Design the left arm that carries a fold-down server door. The datum is the pivot, a rivet with a 3.2 mm shoulder, which leaves 2.3 mm between its head and the outer face of a fixed lug.

With the door shut, its inner face is 3.4 mm in front of the pivot. It reaches from 5.3 to 158 mm above the pivot, and its edge is 1.9 mm outboard of the lug. The arm is joined to this steel face. A filter covers the face from 18.8 to 122.8 mm up, starting 6.6 mm inboard of the lug.

The arm must also stop the door at 90 degrees. The fixed front frame offers its rear face, 3.4 mm in front of the pivot and from 3.9 mm outboard of the lug. The frame's lower rail, 1.2 mm thick, reaches up to 3.3 mm above the pivot, and the open arm must pass over it. The chassis floor is 3.4 mm below the pivot. Behind the pivot, a radius of 66 mm is free.

Two arms share 50 N at the open door's top edge. It is painted with the door. 3,000 a year.

The stop wants a long lever, since 25 N at 158 mm has to be held near the pivot. I use the free radius: a quadrant from 50 to 64 mm curves back from the arm. Its tail is bent outboard and swings up behind the frame as the door opens. At 57 mm the tail takes 25 x 158 / 57 = 69 N, and it overlaps the frame by 3 mm.

The arm is 1.5 mm DC01 steel, laser cut, bent and tumbled, then welded to the door and coated with it. The pivot hole is plugged for that, since a coat of up to 0.1 mm would fill the 0.1 mm of play round the rivet.

Two tabs, 8 to 18 and 124 to 136 mm up, pass below and above the filter and give flat faces for spot welds. Between them runs a rib 12 mm deep. The upper tab brings 31 N, so the rib sees 31 x 66 / 36 = 57 MPa above the quadrant, against a yield of at least 140 MPa. A corner load can double that to 114 MPa, which is still below this yield. A rib 10 mm deep would then see 2 x 31 x 66 / 25 = 164 MPa and could bend. The corner load is still to be tested.

The part in CadQuery (millimetres):

```python
"""Left hinge arm. About its pivot: a rib that is welded to the door by two tabs, and a quadrant whose tail stops behind the frame.

x runs to the rear, z is up, and y runs outboard from the arm's inner face, which stands 0.4 mm off the lug.
"""

import cadquery as cq

T = 1.2
PIVOT_X = 4.6
HUB = 3
ARM_T = 1.5
QUADRANT = (50, 64)
ARM_RIB = 12
ARM_TABS = [(8, 18), (124, 136)]
RIVET_SHOULDER = 3.2


def side(y):
    """Sketches in x and z; extrudes toward -y."""
    return cq.Workplane("XZ", origin=(0, y, 0))


face, stop = T - PIVOT_X, PIVOT_X - T
edge, neck, (inner, outer), top = face + 2 * ARM_T + 1, 4.2, QUADRANT, ARM_TABS[-1][1]
bend = 2 * ARM_T  # outside radius; the inside radius is one thickness

quadrant = (
    side(ARM_T)
    .circle(outer)
    .circle(inner)
    .extrude(ARM_T)
    .intersect(
        cq.Workplane("XY")
        .box(outer, ARM_T, outer, centered=False)
        .translate((edge + 1, 0, 7))
    )
)
rib = (
    side(ARM_T)
    .polyline([
        (0, -HUB),
        (edge + ARM_RIB, 1 - HUB),
        (edge + ARM_RIB, top),
        (edge, top),
        (edge, 6.5),
        (neck, 6.5),
        (neck, HUB),
        (0, HUB),
    ])
    .close()
    .extrude(ARM_T)
)
hub = side(ARM_T).circle(HUB).extrude(ARM_T)
rivet_hole = side(ARM_T).circle(RIVET_SHOULDER / 2 + 0.1).extrude(ARM_T)
arm = quadrant.union(rib).union(hub).cut(rivet_hole)

for low, high in ARM_TABS:
    tab = (
        cq.Workplane("XY", origin=(0, 0, low))
        .moveTo(face, -16)
        .lineTo(face, ARM_T - bend)
        .tangentArcPoint((face + bend, ARM_T), relative=False)
        .lineTo(edge + 1, ARM_T)
        .lineTo(edge + 1, 0)
        .lineTo(face + bend, 0)
        .tangentArcPoint((face + ARM_T, ARM_T - bend), relative=False)
        .lineTo(face + ARM_T, -16)
        .close()
        .extrude(high - low)
    )
    arm = arm.union(tab)

tail = (
    cq.Workplane("YZ", origin=(inner + 1, 0, 0))
    .moveTo(0, 8)
    .lineTo(0, stop - ARM_T + bend)
    .tangentArcPoint((bend, stop - ARM_T), relative=False)
    .lineTo(6.5, stop - ARM_T)
    .lineTo(6.5, stop)
    .lineTo(bend, stop)
    .tangentArcPoint((ARM_T, stop - ARM_T + bend), relative=False)
    .lineTo(ARM_T, 8)
    .close()
    .extrude(outer - inner - 2)
)

result = arm.union(tail)
```
